- Catches a tape cartridge by its edge notch and pulls it with up to 20 N.
- Datum: the pivot, a 3 mm pin in a carriage slot 1.8 mm wide there. "Ahead" is toward the cartridge, "below" is square to that.
- Cartridge at rest: lower edge 5.2 below, rear face 15 ahead. The notch runs from 29 to 35 ahead and is 4.75 deep from that edge.
- The hook must climb over the cartridge's corner by itself when driven forward.
- A 3.5 mm compression spring pushes rearward, 8 above the pivot, and closes the hook with 2.4 N. An edge of the carriage, 4.4 below and 12.5 to 15 ahead, stops the closed hook.
- In the last 8 mm of the carriage's stroke a fixed wall, 12.5 to 20.2 below, comes closer than 10 ahead. It must swing the hook out of the notch. The wall ends 1.3 mm to one side of the hook's mid-plane.
- 6,000 a year.

The outline does nearly all the work, so I blank it from 1.5 mm C45 and harden it, since tooth and nose rub at every pick.

The tooth stands 29.8 ahead and enters the notch by 4.0 of its 4.75 mm. Its rear face is upright. The pull acts some 3 mm below the pivot, and in that direction it turns the hook further shut, so the spring only has to close it. The nose slopes at about 45 degrees and starts 2 mm outside the cartridge's edge, which lets it ride over the corner.

The neck beside the cartridge is 3.4 mm wide. With 20 N near the tooth's tip, 5.9 mm off its middle, it sees 118/2.9 + 4 = 45 MPa.

A flat hook would pass beside the fixed wall. I therefore bend the end of the tail sideways by 75 degrees into a tab 3.5 mm wide, which the wall catches. The 3.25 mm hole turns freely on the pin.

CAD program (CadQuery, mm):

```python
"""Hook. Nose and tooth, an arm for the spring, and a tail whose end is bent sideways, toward -z, as a tab.
The pivot's axis is z; -x is ahead and +y is below. z = 0 is the face on the fixed wall's side."""

from math import cos, radians, sin
import cadquery as cq

HOOK_T = 1.5
PIVOT_HOLE_D = 3.25
HOOK_ARM = -0.5
HOOK_TOOTH = (-29.8, 1.2)
HOOK_TAB_X, HOOK_BEND_Y, HOOK_BEND, HOOK_BEND_R, HOOK_TAB_L = (-9.6, -6.1), 13.3, -75, 2.25, 1.55
HOOK_OUTLINE = [(HOOK_TAB_X[0], 9.2, 1.2), (-30, 9.2, 4), (-36.6, 7.2, 0.6), (-30.8, HOOK_TOOTH[1], 0.4), (*HOOK_TOOTH, 0.4), (HOOK_TOOTH[0], 5.8, 0.4), (-15.5, 5.8, 0.8), (-14.5, 4.45, 0.8),
                (-9, 4.45, 2), (-4.2, 1, 2), (-4.2, -3, 2), (HOOK_ARM, -4.5, 1), (HOOK_ARM, -10.5, 0.8), (4.5, -10.5, 2.4), (4.5, 5, 4), (HOOK_TAB_X[1], 11.5, 1.2)]  # about the pivot: x, y, corner radius


def polar(radius, angle, about=(0, 0)):
    return about[0] + radius * cos(radians(angle)), about[1] + radius * sin(radians(angle))


def hook_outline(tail_end):
    return [*(p[:2] for p in HOOK_OUTLINE), *((x, tail_end) for x in HOOK_TAB_X[::-1])]


hook = (
    cq.Workplane("XY")
    .polyline(hook_outline(HOOK_BEND_Y - 0.5)).close()
    .moveTo(0, 0).circle(PIVOT_HOLE_D / 2)
    .extrude(HOOK_T)
)
for x, y, radius in HOOK_OUTLINE:
    hook = hook.edges(cq.selectors.NearestToPointSelector((x, y, HOOK_T / 2))).fillet(radius)

bend_centre = (HOOK_BEND_Y, -HOOK_BEND_R)
outer_r = HOOK_BEND_R + HOOK_T
tab = (
    cq.Workplane("YZ", origin=(HOOK_TAB_X[0], 0, 0))
    .moveTo(HOOK_BEND_Y - 1, 0)
    .lineTo(HOOK_BEND_Y, 0)
    .threePointArc(polar(HOOK_BEND_R, 90 + HOOK_BEND / 2, bend_centre), polar(HOOK_BEND_R, 90 + HOOK_BEND, bend_centre))
    .polarLine(HOOK_TAB_L, HOOK_BEND)
    .polarLine(HOOK_T, HOOK_BEND + 90)
    .lineTo(*polar(outer_r, 90 + HOOK_BEND, bend_centre))
    .threePointArc(polar(outer_r, 90 + HOOK_BEND / 2, bend_centre), (HOOK_BEND_Y, HOOK_T))
    .lineTo(HOOK_BEND_Y - 1, HOOK_T)
    .close()
    .extrude(HOOK_TAB_X[1] - HOOK_TAB_X[0])
)

result = hook.union(tab)
```
